Two brackets hang a 1U panel on the posts of a 19-inch rack, one at each side. Datum: the case's side face x = 0, its mouth y = 0, its mid-height z = 0; mm.

- Rack: M6 screws at x 15.05, z ±15.875, in slots 10 x 7. The outer edge lies at x 23.8, and the height stays within 44.45.
- Case: M4 threads at y 15 and 75, z +4, at the same height on both sides.
- Behind the posts, bracket and screw heads (2.2 high) must stay within x 7.5.
- The panel mounts flush with the posts, or recessed by at least 25.
- The bracket bonds the case electrically to the rack.
- Worst load on each: 125 N sideways and 127 N fore and aft, besides half of the panel's 53 N weight.
- Indoors; 20,000 a year.

An angle of 3 mm S235, bent to an inner radius of 3 mm, reaches from the case's side to the rack's screws. With M4 button heads it takes 5.2 mm of the 7.5 mm beside the case. These screws are 8 mm long, as 6 mm ones would stop 0.2 mm short of the end of the case's threads.

The leg has two rows of seven 4.3 mm holes at 15 mm pitch, 4 mm above and below the middle. The case's screws are 60 mm apart, so they fit at three settings: flush, 15 or 30 mm recessed. Because the rows are symmetric, the ear turned over fits the other side, and one progressive die makes all 20,000. Corners are rounded to 2 mm.

Seats are masked from the powder, so that the screws clamp bare metal.

Behind the flange the leg keeps the full height of 43.65 mm, less two holes. Under the worst load one of the two ears is bent away from the case's side, without support from it, and there both forces add up. At the first screw, 127 N x 13.6 mm plus 125 N x 15 mm on a section modulus of 53 mm³ gives about 68 MPa when flush. Recessed by 30 mm, the 125 N acts at 45 mm, and the stress is about 140 MPa. S235 yields at 235 MPa at least, so by this sum the ear meets the worst load.

A leg narrowed to 22 mm, in 1.52 mm DC01, would take less steel but has only 5.2 mm³. It would see about 710 MPa when flush and 1,400 MPa when recessed by 30 mm, and DC01 breaks at 410 MPa at most. The worst load still needs a test, above all when recessed.

The model, in CadQuery:

```python
"""Ear. The right ear, about the middle of its height; turned over, it is the left one."""

import cadquery as cq

SIDES = (-1, 1)
RACK_W, HEIGHT = 482.6, 43.65
RACK_PITCH_X, RACK_PITCH_Z, RACK_SLOT = 465.1, 31.75, (10, 7)
WIDTH = 435
EAR_T, EAR_R, EAR_CORNER = 3, 3, 2  # S235
EAR_L = 112  # the leg keeps the full height, for strength when recessed
EAR_HOLE, EAR_PITCH, EAR_FIRST, EAR_HOLES, EAR_ROW = 4.3, 15, 15, 7, 4

reach = (RACK_W - WIDTH) / 2
ear = (
    cq.Workplane("XY")
    .moveTo(0, EAR_L)
    .lineTo(0, EAR_R)
    .tangentArcPoint((EAR_T + EAR_R, -EAR_T), relative=False)
    .lineTo(reach, -EAR_T)
    .lineTo(reach, 0)
    .lineTo(EAR_T + EAR_R, 0)
    .tangentArcPoint((EAR_T, EAR_R), relative=False)
    .lineTo(EAR_T, EAR_L)
    .close()
    .extrude(HEIGHT / 2, both=True)
)

leg_corners = ear.edges("|X").filter(lambda e: e.Center().y > EAR_R)
ear = leg_corners.add(ear.edges("|Y and >X")).fillet(EAR_CORNER)

holes = (
    cq.Workplane("YZ")
    .pushPoints([(EAR_FIRST + i * EAR_PITCH, s * EAR_ROW) for i in range(EAR_HOLES) for s in SIDES])
    .circle(EAR_HOLE / 2)
    .extrude(EAR_T)
)
rack_slots = (
    cq.Workplane("XZ")
    .pushPoints([((RACK_PITCH_X - WIDTH) / 2, s * RACK_PITCH_Z / 2) for s in SIDES])
    .slot2D(*RACK_SLOT)
    .extrude(EAR_T)
)

result = ear.cut(holes).cut(rack_slots)
```
